This piece joins a motion platform's leg to the cross of its universal joint, at the foot and at the head. Datum: the crossing point of the joint's axes.
- Two pivot pins enter from outside, left and right. Each has a 24.96 mm spigot, and a 50 mm head on three M4 screws, on a 37 mm circle. The heads' shims lie on faces 32 mm from the datum.
- The cross's flat sides are 17.23 mm from the datum. A rubber face seal, 5.5 mm long when free, stands on each and must be lightly pressed.
- The leg's end face lies 46 mm from the datum. It has a 19.96 mm pilot, 3 mm long, and four M5 threads, 24 mm apart along the pins' axis and 30 mm across it.
- The cross's arms swing 30° toward the leg. Within 25 mm of the leg's axis they reach 31 mm from the datum; farther out they need more room.
- Plates stand 48 mm to the front and back, while the fork leans 30° toward them.
- Load: 10 kN along the leg at worst, shared by the two pins. The cross's bearings load each pin 12.2 mm from the datum. 120 a year.

At this number a milled block beats a casting. 6061-T6 keeps the moving leg light, and anodising protects it. The outline and the seats through both cheeks are cut while the block is solid, so the seats line up; the gap comes last.

The cheeks are 9.5 mm thick. Their inner faces then lie 22.5 mm from the centre and press each seal by 0.23 mm. Beside the 25 mm seat, 25 × 9.5 mm of metal carries 5 kN at 21 MPa.

The fork is 50 mm deep with a round end. Leaned by 30°, its base corner reaches 25 cos 30° + 46 sin 30° = 44.7 mm, clear of the plates at 48.

The floor lies at 34 mm, beyond the swinging arms, which leaves a 12 mm base. A 20 mm hole in it takes the leg's pilot, so the screws need not centre the leg. In a pull of 10 kN the pins are loaded 12.2 mm from the centre, nearly in line with the screws at 12 mm, so the base hardly bends across this hole. The cheeks, whose middles lie 27.25 mm out, do bend. Where they meet the floor they bear 5,000 × 15.05 / 752 + 5,000 / 475 = 111 MPa. Beside the seat, half the width takes about half of this bending, as the pin's head passes on the rest nearer the floor: 100 + 21 = 121 MPa. Both are under half of the 276 MPa at which the alloy yields.

CAD program (build123d, mm):

```python
"""Fork."""

from functools import cache
from math import cos, radians, sin
from build123d import *

EDGE = 0.5  # lead-in on turned edges and bores
CLEARANCE = {3: 3.4, 4: 4.5, 5: 5.5, 6: 6.6, 8: 9, 10: 11, 12: 13.5}


def ring(diameter, count, start=0):
    """Points on a bolt circle."""
    return [(diameter / 2 * cos(radians(start + 360 * k / count)), diameter / 2 * sin(radians(start + 360 * k / count))) for k in range(count)]


def corners(x, y):
    return [(x, y), (-x, y), (-x, -y), (x, -y)]


TRUNNION_SEAT_D = 25
TRUNNION_SCREWS = ring(37, 3, 90)
FORK_W, FORK_D, CHEEK_T, FORK_FLOOR, FORK_L, FORK_PILOT_D = 64, 50, 9.5, 34, 46, 20
FORK_SCREWS = corners(12, 15)


@cache
def make_fork():
    """The eye's axis is x, and the base lies toward +z."""
    with BuildPart() as fork:
        with BuildSketch(Plane.YZ):
            Circle(FORK_D / 2)
            Rectangle(FORK_D, FORK_L, align=(Align.CENTER, Align.MIN))
        extrude(amount=FORK_W / 2, both=True)
        with Locations((0, 0, FORK_FLOOR)):
            Box(FORK_W - 2 * CHEEK_T, 2 * FORK_D, 2 * FORK_L, align=(Align.CENTER, Align.CENTER, Align.MAX), mode=Mode.SUBTRACT)
        with Locations(Plane.YZ.offset(FORK_W / 2), Plane.YZ.offset(-FORK_W / 2).reverse()):
            CounterSinkHole(TRUNNION_SEAT_D / 2, TRUNNION_SEAT_D / 2 + EDGE, CHEEK_T, 90)
        with Locations(Plane.YZ), Locations(*TRUNNION_SCREWS):
            Hole(4 / 2)
        with Locations((0, 0, FORK_L)):
            CounterSinkHole(FORK_PILOT_D / 2, FORK_PILOT_D / 2 + EDGE, FORK_L - FORK_FLOOR, 90)
            with Locations(*FORK_SCREWS):
                Hole(CLEARANCE[5] / 2, FORK_L - FORK_FLOOR)
    return fork.part


result = make_fork()
```
